Two folding stays under a hand truck must move as one, and this part joins their ends. Each stay ends in a 3 mm mild steel plate that can be bored to suit and whose inner face is 141 mm from the truck's middle; two 8 mm steel rods also lie against the part, 80 mm either side of the middle, and are joined to it. People will grab it at the middle and pull with 100 N, which it should take without help from the rods. It lives outdoors under the deck; 3,000 are needed a year.

A straight round bar does this with a hole in each plate to locate it, and it can be welded to plates and rods alike. I use bright S235 bar, cut and chamfered 1 mm at the ends, and plate it after welding together with the stays.

The pull sets the diameter. Across 285 mm between the plates' middles, 100 N gives 100 x 285 / 4 = 7.1 N m. In an 8 mm bar that is 142 MPa, against a yield of 235; a 6 mm bar would see 336 MPa and stay bent.

The bar is 292 mm long, so it stands 2 mm out of each plate and leaves a corner for the weld.

The part in CadQuery (millimetres):

```python
"""Stay tie."""

import cadquery as cq

PLATE = 3
BAR_CHAMFER = 1
STAY_W = 25
TIE_D = 8
STAY_Y = 128.5
STAY_OUT = STAY_Y + STAY_W / 2

TIE_END = STAY_OUT + PLATE + 2

result = (
    cq.Workplane("XY")
    .circle(TIE_D / 2)
    .extrude(TIE_END, both=True)
    .faces("|Z")
    .edges()
    .chamfer(BAR_CHAMFER)
)
```
